- Closes the back of an oven door and keeps its sprung glass pane from falling out when the door is open.
- Datum: door centre, and the rim of the door's sheet pan. The pan is 433 mm square inside.
- Fixing: four M4 tapped standoffs on a 413 mm square, their ends 1 mm inside the rim.
- Pane: 406 mm square. With the door shut, its face lies 4.5 mm deeper than the standoffs' ends. It carries four rubber pads, 14 across and 1 thick, centred on a 390 mm square. It must be free to move 3.5 mm toward the oven.
- Open door: springs push the pane out with about 200 N, shared by the pads.
- Shut door: a gasket 390 mm square over its lip reaches through to the glass.
- Inside the pan, the first 7.5 mm behind the rim are free.
- Warm, greasy, wiped often. 600 a year.

What matters is the opening: wide enough for the gasket, narrow enough to catch the pane. I make it 394 mm square. That clears the gasket's free lip by about 2 mm a side and still laps the glass by 6 mm.

The 14 mm pads sit at the corners, so the opening has 27 mm corner radii, which leave metal under the whole of each pad. The four 4.5 mm screw holes lie close by, so the springs' 200 N goes almost straight into the standoffs.

It is laser cut from 1.2 mm stainless 304, which needs no paint and stands wiping. Four 6.5 mm lips, bent on the brake, stiffen the narrow frame and stay within the free 7.5 mm. At 432.4 mm outside, it drops into the pan with 0.3 mm of play a side. Seated on the standoffs, it stands 0.2 mm proud of the rim.

The part in CadQuery (millimetres):

```python
"""Door liner. The origin is the door's centre, 0.2 mm outside the pan's rim; z points into the door."""

import math

import cadquery as cq

SKIN_T = 1.2
SHEET_GAP = 0.2
CLEAR = {4: 4.5, 5: 5.5, 6: 6.6}
BORE = 356
BORE_R = 8
DOOR = 436
DOOR_T = 1.5
LINER_PLAY = 0.3
LINER_DEEP = 6.5
LINER_WINDOW = 394
LINER_PITCH = 413
LINER = DOOR - 2 * (DOOR_T + LINER_PLAY)


def corner_r(size):
    """Corner radius of a square that runs parallel to the chamber's bore."""
    return BORE_R + (size - BORE) / 2


def fold(edge, length, leg, t, ear=0):
    """A square bend with its leg, on the +X side. edge: x of the sharp outer edge; ear: how far the leg runs past each end of the bend."""
    outer = 2 * t
    cx = edge - outer
    k = math.sqrt(0.5)
    bend = (
        cq.Workplane("XZ")
        .moveTo(cx, 0)
        .threePointArc((cx + outer * k, outer - outer * k), (edge, outer))
        .lineTo(edge - t, outer)
        .threePointArc((cx + t * k, outer - t * k), (cx, t))
        .close()
        .extrude(length / 2, both=True)
    )
    upright = (
        cq.Workplane("XY")
        .box(t, length + 2 * ear, leg - outer, centered=(False, True, False))
        .translate((edge - t, 0, outer))
    )
    return bend.union(upright)


def pan(size, deep, t):
    """A square tray with closed corners; its outer face lies on z = 0 and its four sides stand up."""
    flat = size - 4 * t
    tray = cq.Workplane("XY").box(flat, flat, t, centered=(True, True, False))
    long_side = fold(size / 2, flat, deep, t, ear=2 * t - 2 * SHEET_GAP)
    short_side = fold(size / 2, flat, deep, t, ear=t - SHEET_GAP)
    for angle in (0, 180):
        tray = tray.union(long_side.rotate((0, 0, 0), (0, 0, 1), angle))
        tray = tray.union(short_side.rotate((0, 0, 0), (0, 0, 1), angle + 90))
    return tray


window = (
    cq.Workplane("XY")
    .rect(LINER_WINDOW, LINER_WINDOW)
    .extrude(SKIN_T)
    .edges("|Z")
    .fillet(corner_r(LINER_WINDOW))
)
holes = (
    cq.Workplane("XY")
    .rarray(LINER_PITCH, LINER_PITCH, 2, 2)
    .circle(CLEAR[4] / 2)
    .extrude(SKIN_T)
)

result = pan(LINER, LINER_DEEP, SKIN_T).cut(window).cut(holes)
```
